A small vacuum box for microscope samples is closed by this round cover, which lifts 1 mm and swings flat to open; 100 are needed a year. Measured from its centre and underside, it seals on a soft O-ring of 30.6 mm mean diameter under 75 N of air, lies inside a wall of 27.2 mm radius that runs only from about 34° to 146° clockwise from its pin as seen from above, and is carried by a stainless pin 22 mm off centre, whose 8.015 mm head is 4.8 mm long and must end at least 0.5 mm below the top. A 3.5 mm rubber cord, 5 mm long, has to stand 1 mm out of the rim at height 2.8, 35° anticlockwise from the pin as seen from above, to soften the end of the swing, and while open the far rim may take 40 N from a hand, all in the microscope's vacuum.

The pin's grip decides the thickness, not the air: on a 6 mm plate, 0.1 MPa over the seal bends it to only about 1 MPa. Aluminium 6061-T6 keeps the swinging weight low. The disc is turned, then milled for the pin seat and drilled for the buffer, and its underside is lapped for the O-ring.

A radius of 27 mm leaves 0.2 mm to the wall, which ends well short of the cord. The pin head is pressed into an 8 mm seat, 5 mm deep from below, against a 1 mm lip with a 7.3 mm window. Only 1 mm of wall remains outside the seat, and less where the underside slopes up at the rim, which makes this the place to test under the 40 N.

The underside rises 0.6 mm over the outer 2 mm, so a lid lowered too early rides up on the ring instead of cutting it. The cord is squeezed into a 3.3 mm hole, 4 mm deep, and a 1 mm hole vents its blind end.

The model, in build123d:

```python
"""Lid."""

from build123d import *

LID_R, LID_T = 27, 6
EDGE = 0.3
BREAK = 0.2
RAMP_W, RAMP_H = 2, 0.6  # lead-in that spares the O-ring if the lid is pressed down too soon
BUFFER_HOLE = 3.3
BUFFER_DEPTH = 4
BUFFER_Z = 2.8
BUFFER_ANGLE = 125
BLEED_D = 1  # vents a blind hole
PIVOT = (0, 22)
WINDOW_D, HEAD_SUNK = 7.3, 1
HEAD_SEAT = 8
UP, DOWN = (Align.CENTER, Align.CENTER, Align.MIN), (Align.CENTER, Align.CENTER, Align.MAX)
BUFFER_AT = Rot(Z=BUFFER_ANGLE) * Pos(LID_R - BUFFER_DEPTH, 0, BUFFER_Z) * Rot(Y=90)

with BuildPart() as lid:
    with BuildSketch(Plane.XZ):
        Polygon((0, 0), (LID_R - RAMP_W, 0), (LID_R, RAMP_H), (LID_R, LID_T - EDGE), (LID_R - EDGE, LID_T), (0, LID_T), align=None)
    revolve()
    with Locations(Pos(PIVOT) * Rot(X=180)):
        CounterBoreHole(WINDOW_D / 2, HEAD_SEAT / 2, LID_T - HEAD_SUNK)
    chamfer(lid.faces().sort_by(Axis.Z)[-1].inner_wires()[0].edges(), BREAK)
    with Locations(BUFFER_AT):  # vented hole for the buffer
        Cylinder(BUFFER_HOLE / 2, BUFFER_DEPTH + 1, align=UP, mode=Mode.SUBTRACT)
        Cone(0, BUFFER_HOLE / 2, 0.3 * BUFFER_HOLE, align=DOWN, mode=Mode.SUBTRACT)
    with Locations(BUFFER_AT.position):
        Cylinder(BLEED_D / 2, BUFFER_Z, align=DOWN, mode=Mode.SUBTRACT)

result = lid.part
```
